On a garden robot, a boom swings through 180° about a fixed upright spindle, and this part is the bearing between them. From the top of an 18 mm steel thrust washer upward, the spindle is 7.94 mm across for 32.8 mm and then has a 12 mm head; the boom's flat plate lies 41.4 mm up and is held by two M2 screws 18 mm apart, which enter 5 mm. The worst load is 15 N down at 199 mm from the axis, and the boom can also be pushed upward; there is dust and water, nobody will oil it, and 12 a year are required.

Dust and no oil point to a plain bearing rather than balls. Acetal runs dry on steel, and a turned sleeve can be bearing and boom mount at once.

The 8 mm bore bears over 31.4 mm. The load's moment is 15 × 199 = 2,985 N·mm, which gives an edge pressure of 6 × 2,985 / (8 × 31.4²) = 2.3 MPa, low for acetal. The 0.06 mm clearance over that length lets the boom's end move about 0.4 mm up or down from level, 0.8 mm in all.

A recess, 12.5 mm across and 9 mm deep, takes the spindle's head. Its floor stops 0.4 mm under the head, so the boom cannot lift off. The two tapped holes fit between recess and outside; at 23 mm diameter they keep 1.75 mm of wall inside and 1.5 mm outside.

The part in FreeCAD (millimetres):

```python
"""Swivel sleeve. A plain bearing on the spindle that carries the boom and its moment."""

import FreeCAD as App
import Part
from FreeCAD import Vector

DECK_T = 6
DECK_UNDER = 57
DECK_TOP = DECK_UNDER + DECK_T
POST_H = 29
WASHER_T = 1.6
SLEEVE_D = 23
SLEEVE_BORE, SLEEVE_RECESS_D, SLEEVE_RECESS, SLEEVE_SCREW_R, SLEEVE_TAP = 8, 12.5, 9, 9, 7
SLEEVE_Z = DECK_TOP + POST_H + WASHER_T
BOOM_Z = 142
BOOM_FLAT = 4
PLATE_T = 3
PLATE_TOP = BOOM_Z - BOOM_FLAT
SLEEVE_TOP = PLATE_TOP - PLATE_T
SLEEVE_L = SLEEVE_TOP - SLEEVE_Z
EDGE = 0.5  # lead-in chamfers


def half_section(*points):
    """The section of a round piece from its (radius, z) corners."""
    corners = [Vector(r, 0, z) for r, z in points]
    return Part.Face(Part.makePolygon(corners + corners[:1]))


out, bore, recess = SLEEVE_D / 2, SLEEVE_BORE / 2, SLEEVE_RECESS_D / 2
section = half_section((bore, EDGE), (bore + EDGE, 0), (out - 2 * EDGE, 0), (out, 2 * EDGE), (out, SLEEVE_L), (recess, SLEEVE_L), (recess, SLEEVE_L - SLEEVE_RECESS),
                       (bore + EDGE, SLEEVE_L - SLEEVE_RECESS), (bore, SLEEVE_L - SLEEVE_RECESS - EDGE))
sleeve = section.revolve(Vector(0, 0, 0), Vector(0, 0, 1), 360)
for x in (SLEEVE_SCREW_R, -SLEEVE_SCREW_R):
    sleeve = sleeve.cut(Part.makeCylinder(1, SLEEVE_TAP + 1, Vector(x, 0, SLEEVE_L - SLEEVE_TAP)))  # M2

result = sleeve
Part.show(result)
```
